- Sits between a fixed wall and a coil spring in the drive of a wafer gripper that works in a vacuum of 1e-6 mbar. A push rod slides through it.
- Datum: the wall's face, s = 0, at the end of a trough 9.5 mm wide and high, with R1.6 corners at that end. A slot 4.6 mm wide lets the rod through the wall.
- Spring: outside Ø7.5, inside Ø6.1; its end rests at s = 2.5 and pushes with 11 to 13 N.
- Rod: Ø3.96 steel, to be guided here. Its Ø5 shoulder must be stopped at s = 5.5, against up to 6.5 N left over from the drive.
- The coils must stay clear of that shoulder.
- 2,000 strokes a day, dry, 15 to 80 °C; steel mustn't strike metal.
- Yearly need: 60.

Guide, spring centre and end stop all lie on one axis within 5.5 mm, so I make them one piece. Polyimide runs dry on the steel rod and takes the shoulder's blows without metal meeting metal.

The base is Ø9.4 × 2.5 mm, an easy fit in the trough. Its back edge has a 1.6 mm chamfer; without it, the R1.6 corners would hold the seat off the wall. The spring itself keeps it pressed there, so it needs no screw.

A Ø6 pilot 3 mm long centres the coils and holds them 0.5 mm off the rod's shoulder. Its end is the stop. After the 0.2 mm lead-in at the bore, a ring from Ø4.4 to Ø5 takes the shoulder: 6.5 N on 4.4 mm² is 1.5 MPa. The Ø4 bore runs the full 5.5 mm. Pilot, stop face and bore are turned in one chucking, then the back is faced.

The model, in build123d:

```python
"""Spring seat. Centres the spring, and is the rod's second bearing and its open stop.

z = 0 is the face under the spring, at s = 2.5; z runs the same way as s.
"""

from build123d import *

LEAD_IN = 0.2
ROD_D = 4
PILOT_D = 6
SEAT_PILOT_L = 3
SEAT_T = 2.5
GUIDE_D = 9.4
TROUGH_R = 1.6
GUIDE_CHAMFER = TROUGH_R
LOW = (Align.CENTER, Align.CENTER, Align.MIN)
HIGH = (Align.CENTER, Align.CENTER, Align.MAX)

with BuildPart() as seat:
    Cylinder(GUIDE_D / 2, SEAT_T, align=HIGH)
    chamfer(seat.edges().sort_by(Axis.Z)[0], GUIDE_CHAMFER)
    Cylinder(PILOT_D / 2, SEAT_PILOT_L, align=LOW)
    Hole(ROD_D / 2)
    chamfer(seat.edges().group_by(Axis.Z)[-1], LEAD_IN)

result = seat.part
```
